An upright bracket is needed between the two waist joints of a seated robot: it stands on a disc that turns, and holds the module that lets the torso bow. Datum is the centre of the disc's top face, x forward, z up. The disc is 88 mm across and 8 mm thick, and has holes for countersunk M6 screws, 20 mm long, from below at x = ±19 and ±35. The bowing axis lies across, at z = 69. Its module has a 114 mm flange, a 77.93 mm pilot 8 mm long, six M5 screws on a 104 mm circle starting at x, and a 4 mm dowel on that circle, behind the axis and 30 degrees above the horizontal. It comes from the left, and beyond the pilot its motor housing, 77.4 mm across, runs on through the bracket. Cables filling a 12 mm tube rise through the disc's centre and must get out sideways. The torso's floor sweeps round the axis at 100 mm. The load is 120 N·m from bowing, or 160 N sideways on the head, 641 mm above the axis. Twenty a year.

Everything here lies in one plane, so a laser-cut plate does it, with bore, threads and lower edge milled. Casting or welding would only add work at twenty a year.

The sideways push sets the thickness. At the lower edge it gives 160 × 0.71 = 114 N·m on two legs that are together 62 mm wide. At 15 mm thick their section modulus is 62 × 15² / 6 = 2,325 mm³, so the stress is 49 MPa, far below what 6061-T6 bears. Bowing loads the plate edgewise and matters less.

A ring of 118 mm outside diameter surrounds the 78 mm pilot bore and leaves 4.5 mm outside the M5 threads. It blends into the 84 mm wide stem with 12 mm radii. The cables leave by an arch 22 mm wide and 20 high, with 10 mm of metal between it and the bore. The M6 threads run 14 mm up into the legs.

The model, in OpenSCAD:

```openscad
// Waist yoke.

$fn = 96;

eps = 0.01;

CHAMFER = 0.4;  // lead-in of bores and spigots
DOWEL_PLAY = 0.02;  // a dowel is pressed into one piece, and slides in the other
PITCH = 1.0;  // ISO coarse thread, M6
DRILL_POINT = 0.18;  // height of a 140 degree point over its diameter

// Waist module
flange = 114;
pcd = 104;
module_screw = 5;
out = 35;
dowel = 4;
pilot = 78;
MODULE_SCREWS = 6;
HOUSING_DOWEL = 30;

SEAT_TOP = 405;
BASE_THICK = 12;
STAND_HIGH = 61;
YAW_SEAT = SEAT_TOP + BASE_THICK + STAND_HIGH;
WAIST_Z = 590;

// high and the arch's top count from the disc's underside
high = WAIST_Z - YAW_SEAT - out;
ahead = 0;  // of the yaw axis
foot = 8;  // the disc's thickness
thick = 15;
stem = 42;
arch = [22, 28];  // width, height of its top
arch_radius = 6;
stem_fillet = 12;
screw = 6;
screw_at = [-35, -19, 19, 35];
screw_length = 20;

module shape() {
    difference() {
        // fillets where the stem meets the round head
        offset(r = -stem_fillet) offset(delta = stem_fillet) union() {
            translate([-stem, foot]) square([2 * stem, high - foot]);
            translate([-ahead, high]) circle(flange / 2 + 2, $fn = 240);
        }
        hull() {
            for (side = [-1, 1])
                translate([side * (arch[0] / 2 - arch_radius), arch[1] - arch_radius])
                    circle(arch_radius);
            translate([-arch[0] / 2, foot - 1]) square([arch[0], 1]);
        }
    }
}

// A bore for a pilot that comes from above.
module seat(d) {
    translate([0, 0, -eps]) cylinder(d = d, h = thick + 2 * eps, $fn = 240);
    translate([0, 0, thick - CHAMFER])
        cylinder(r1 = d / 2, r2 = d / 2 + CHAMFER + eps, h = CHAMFER + eps, $fn = 240);
}

module through_hole(d) {
    translate([0, 0, -eps]) cylinder(d = d, h = thick + 2 * eps);
}

// A blind tapped hole along +z, with its core drilled two pitches deeper.
module tapped(d, depth) {
    r = d / 2;
    core = r - PITCH / 2;
    deep = depth + 2 * PITCH;
    rotate_extrude()
        polygon([[0, -eps], [r, -eps], [r, depth], [core, depth], [core, deep],
                 [0, deep + 2 * core * DRILL_POINT]]);
}

module edge_holes() {
    for (x = screw_at)
        translate([x, foot, thick / 2]) rotate([-90, 0, 0])
            tapped(screw, screw_length - foot + 2);
}

// Stands on the foot of a yaw output and holds a pitch module; the cable leaves through its arch.
// It lies flat: x points back, y up from the disc's underside, 8 below the brief's datum, and z to
// the left, from the plate's right face to the one that takes the module.
module yoke() {
    difference() {
        linear_extrude(thick) shape();
        translate([-ahead, high, 0]) {
            seat(pilot);
            for (k = [0 : MODULE_SCREWS - 1])
                rotate(360 * k / MODULE_SCREWS) translate([pcd / 2, 0, 0])
                    through_hole(module_screw);
            rotate(HOUSING_DOWEL) translate([pcd / 2, 0, 0])
                through_hole(dowel + DOWEL_PLAY);
        }
        edge_holes();
    }
}

yoke();
```
